The fixed foot of a small robot arm carries the swing joint and houses its motor. Datum: the swing axis at the underside, x forward.

- Below: a flat steel seat with four M10 threads on a 160 mm square, and 6 mm dowels at y = ±90. A window in it, from x = −96 to 35 and up to 142 mm wide, lets the motor through.
- Above, at z = 178: a joint plate with a 140 mm spigot, about 12 mm deep, held by eight M5 screws on a 154 mm circle.
- Behind, at x = −102: a connector plate, with M4 screws at y = ±48, z = 20 and 152. Two round sockets reach inside at z = 105: one of 41 mm at y = 36, and one of 20 mm at y = −45.
- Inside: a motor 60 mm square, its axis at x = −60, from z = 4 to 130. Its pulley, 47 mm across, reaches z = 162. Both come out downward.
- Loads: 230 N m tilting; 350 N m about the axis in a crash.
- 20 a year.

A hollow upright with a hood behind it is a natural casting, and 20 a year suit sand moulds. I choose A356 and one core; the connector opening is milled. The inside is open below, so the motor drops out.

The round wall is 88 mm in radius at the foot, 5.6 to 5.8 mm thick, and draws in upward for draft. As a full ring it would see 230,000 / (π × 82² × 5.6) = 2 MPa. Beside the connector opening it is more, but even several times that is low for A356. The crash twists the wall where that opening, 112 mm high, breaks it. The sides, 130 mm apart, then take 350,000 / 130 = 2,700 N each, and bend. Counting only 100 mm of their depth, that is 2,700 × 56 / (5.3 × 100² / 6) = 17 MPa, which is low too. Casting and stiffness set the wall, not strength.

The top is 15 mm thick, for M5 threads 10 mm deep. The ceiling rises to 168 mm over the motor's pulley, because a cast face may lie off its place. The foot is 200 mm square and 14 mm thick, with spot-faces under the M10 heads. Foot, top and back are milled, and the top is bored. The back is drawn upright, so its allowance must hold the draft: 175 × tan 1.5° = 4.6 mm more at the foot than at the top.

The model, in build123d:

```python
"""Base."""

import math
from collections import namedtuple
from functools import cache
from build123d import *

def corners(a, b, centre=(0, 0)):
    return [(centre[0] + i * a / 2, centre[1] + j * b / 2) for i, j in ((1, 1), (-1, 1), (-1, -1), (1, -1))]


FOOT, FOOT_T, FOOT_BOLTS, FOOT_DOWELS = 200, 14, 160, 180
BASE_R, BASE_TOP, BASE_WALL = 88, 178, 5.5
BASE_CEILING, BASE_BORE, BASE_CIRCLE = 163, 140, 154
HOOD_CEILING, PULLEY_BAY = 168, 48  # the higher ceiling goes on over the swing motor's pulley, between two of the screws
BASE_BACK, BASE_BOX, BASE_BOX_TOP = -102, 70, 175
PLUG_PLATE_Z = 86
SWING_MOTOR_X = -60
DRAFT = 1.5
SLOPE = math.tan(math.radians(DRAFT))
PITCH = {3: 0.5, 4: 0.7, 5: 0.8, 6: 1, 8: 1.25, 10: 1.5, 12: 1.75}
CLEARANCE = {3: 3.4, 4: 4.5, 5: 5.5, 6: 6.6, 8: 9, 10: 11}
TAP_DRILL = {3: 2.5, 4: 3.3, 5: 4.2, 6: 5, 8: 6.8, 10: 8.5, 12: 10.2}
POINT, JIG_POINT = (0.5 / math.tan(math.radians(angle / 2)) for angle in (140, 118))  # length of a drill's point for each mm of diameter
CUT = Mode.SUBTRACT
Holes = namedtuple("Holes", "at d depth kind through sink jig", defaults=[False])  # sink: a counterbore (d, depth) or a countersink (d,); jig: drilled by hand
Seat = namedtuple("Seat", "at steps")  # a stepped bore: (diameter, depth, lead-in) from the mouth down
Pocket = namedtuple("Pocket", "way level face depth")  # the face is drawn in the other two coordinates


def polar(r, angle):
    return r * math.cos(math.radians(angle)), r * math.sin(math.radians(angle))


def ring(count, d, first=0, centre=(0, 0)):
    return [(centre[0] + u, centre[1] + v) for u, v in (polar(d / 2, first + 360 * k / count) for k in range(count))]


def facing(way, level=0, spot=(0, 0)):
    """The frame of a face that looks along "+X" ... "-Z" at that level; spot gives the other two coordinates."""
    k, sign = "XYZ".index(way[1]), 1 if way[0] == "+" else -1
    normal = [sign * (i == k) for i in range(3)]
    return Plane((*spot[:k], level, *spot[k:]), x_dir=(0, 1, 0) if k == 0 else (1, 0, 0), z_dir=normal).location


def on(way, level, spots):
    return [facing(way, level, spot) for spot in spots]


def tapped(at, size, depth, through=False):
    return Holes(at, size, depth, "tap", through, None)


def drilled(at, d, depth, through=True, sink=None):
    return Holes(at, d, depth, "plain", through, sink)


def cleared(at, size, depth, sink=None):
    return drilled(at, CLEARANCE[size], depth, True, sink)


def reamed(at, d, depth, through=False):
    return Holes(at, d, depth, "ream", through, None)


def drill_depth(row):
    """How far the drill's full diameter goes."""
    if row.through or row.kind == "plain":
        return row.depth
    return row.depth + (3 * PITCH[row.d] if row.kind == "tap" else 0.5 if row.jig else 1)


def pilot_size(row):
    return TAP_DRILL[row.d] if row.kind == "tap" else row.d - 0.2 if row.kind == "ream" else row.d


def half_section(points):
    return Face(Wire.make_polygon([(r, 0, z) for r, z in points]))


def hole_profile(row):
    r, p, deep = row.d / 2, pilot_size(row) / 2, drill_depth(row)
    mouth = [(r, 0)]
    if row.sink:
        wide = row.sink[0] / 2
        mouth = [(wide, 0), (wide, -row.sink[1]), (r, -row.sink[1])] if len(row.sink) > 1 else [(wide, 0), (r, r - wide)]
    pilot = [(p, -row.depth), (p, -deep)] if deep > row.depth else []
    return [(0, 0), *mouth, (r, -row.depth), *pilot, (0, -deep - (0 if row.through else 2 * p * (JIG_POINT if row.jig else POINT)))]


def seat_profile(steps):
    points, top = [(0, 0)], 0
    for d, depth, lead in steps:
        points += [(d / 2 + lead, -top), (d / 2, -top - lead)] if lead else [(d / 2, -top)]
        points.append((d / 2, -depth))
        top = depth
    return [*points, (0, -top)]


def machine(*features):
    """Cuts holes, stepped bores and pockets in the part that is being built."""
    for feature in features:
        if isinstance(feature, Pocket):
            floor = feature.level + (feature.depth if feature.way[0] == "-" else -feature.depth)
            prism(feature.face, feature.way[1], feature.level, floor, CUT)
        elif isinstance(feature, Seat):
            turned(seat_profile(feature.steps), feature.at, CUT)
        else:
            cutter = Solid.revolve(half_section(hole_profile(feature)), 360, Axis.Z)
            add([cutter.moved(place) for place in feature.at], mode=CUT)


def turned(points, place=Location(), mode=Mode.ADD):
    """Revolves a profile of (radius, z) points about the z of a place."""
    revolve(half_section(points).moved(place), Axis.Z.located(place), mode=mode)


def outline(points):
    """A face from (x, y) corners; a third number rounds that corner."""
    with BuildSketch() as sketch:
        with BuildLine():
            Polyline(*(p[:2] for p in points), close=True)
        make_face()
        for x, y, r in (p for p in points if len(p) > 2 and p[2]):
            fillet(sketch.vertices().sort_by_distance((x, y, 0))[0], r)
    return upward(sketch.face())


def upward(face):
    return face if face.normal_at().Z > 0 else -face


def panel(u, v, r=0):
    """A rectangle between two u and two v, with corners of radius r."""
    return outline([(u[0], v[0], r), (u[1], v[0], r), (u[1], v[1], r), (u[0], v[1], r)])


def span(width, middle=0):
    return middle - width / 2, middle + width / 2


def prism(face, axis, start, end, mode=Mode.ADD, place=Location()):
    """Extrudes a face, drawn in the other two coordinates, along an axis."""
    plane = {"X": Plane.YZ.offset(start), "Y": Plane.XZ.offset(-start), "Z": Plane.XY.offset(start)}[axis]
    way = toward(place, [math.copysign(axis == name, end - start) for name in "XYZ"])
    extrude((plane * face).moved(place), abs(end - start), dir=way, mode=mode)


def toward(place, way=(0, 0, 1)):
    """A direction of a placed frame, as the product sees it."""
    return (place * Pos(*way)).position - place.position


SWING_BOLTS = ring(8, BASE_CIRCLE, 22.5)
FOOT_DOWEL_AT = ring(2, FOOT_DOWELS, 90)
PLUG_PLATE_SCREWS = corners(96, 132, (0, PLUG_PLATE_Z))
SPOT_FACE = 1.6


@cache
def base_skin():
    box = lambda z: Pos(0, 0, z) * panel((BASE_BACK, 0), span(2 * (BASE_BOX - z * SLOPE)))
    with BuildPart() as part:
        with BuildSketch():
            RectangleRounded(FOOT, FOOT, 18)
        extrude(amount=FOOT_T, taper=DRAFT)
        fillet(part.faces().sort_by(Axis.Z)[-1].edges(), 2)
        revolve(Plane.XZ * outline([(0, 1), (BASE_R + 7, 1), (BASE_R + 7, FOOT_T - 1), (BASE_R, FOOT_T + 1, 6), (BASE_R - 3.4, 160), (BASE_R - 4.6, 162),
                                    (BASE_R - 5, BASE_TOP), (0, BASE_TOP)]), Axis.Z)
        hood = Solid.make_loft([box(z).outer_wire() for z in (0, BASE_BOX_TOP)], True)
        add(hood.fillet(5, hood.edges().filter_by(Axis.X).group_by(Axis.Z)[-1]))
    return part.part


@cache
def base_room():
    """Open below, where the motor goes in."""
    with BuildPart() as part:
        revolve(Plane.XZ * outline([(0, 0), (BASE_R - BASE_WALL, 0), (BASE_R - BASE_WALL - 3.6, BASE_CEILING, 6), (0, BASE_CEILING)]), Axis.Z)
        wide = BASE_BOX - BASE_WALL
        prism(outline([(-wide, 0), (wide, 0), (wide - 4, HOOD_CEILING, 5), (4 - wide, HOOD_CEILING, 5)]), "X", BASE_BACK + 6, -84)
        prism(outline([(-wide, 0), (wide, 0), (wide - 4, BASE_CEILING, 5), (4 - wide, BASE_CEILING, 5)]), "X", -84, -40)
        bay = PULLEY_BAY / 2
        prism(outline([(-bay, BASE_CEILING), (bay, BASE_CEILING), (bay - 1, HOOD_CEILING, 3), (1 - bay, HOOD_CEILING, 3)]), "X", -84, SWING_MOTOR_X)
    return part.part


def base_cuts():
    return [Seat(facing("+Z", BASE_TOP), [(BASE_BORE, BASE_TOP - BASE_CEILING + 1, 0.5)]),
            tapped(on("+Z", BASE_TOP, SWING_BOLTS), 5, 10),
            drilled(on("+Z", FOOT_T, corners(FOOT_BOLTS, FOOT_BOLTS)), 18, SPOT_FACE),
            cleared(on("-Z", 0, corners(FOOT_BOLTS, FOOT_BOLTS)), 10, FOOT_T),
            reamed(on("-Z", 0, FOOT_DOWEL_AT), 6, 9),
            Pocket("-X", BASE_BACK, panel(span(120), span(112, PLUG_PLATE_Z), 9), 7),
            tapped(on("-X", BASE_BACK, PLUG_PLATE_SCREWS), 4, 6, True)]


with BuildPart() as part:
    add(base_skin())
    add(base_room(), mode=CUT)
    machine(*base_cuts())

result = part.part
```
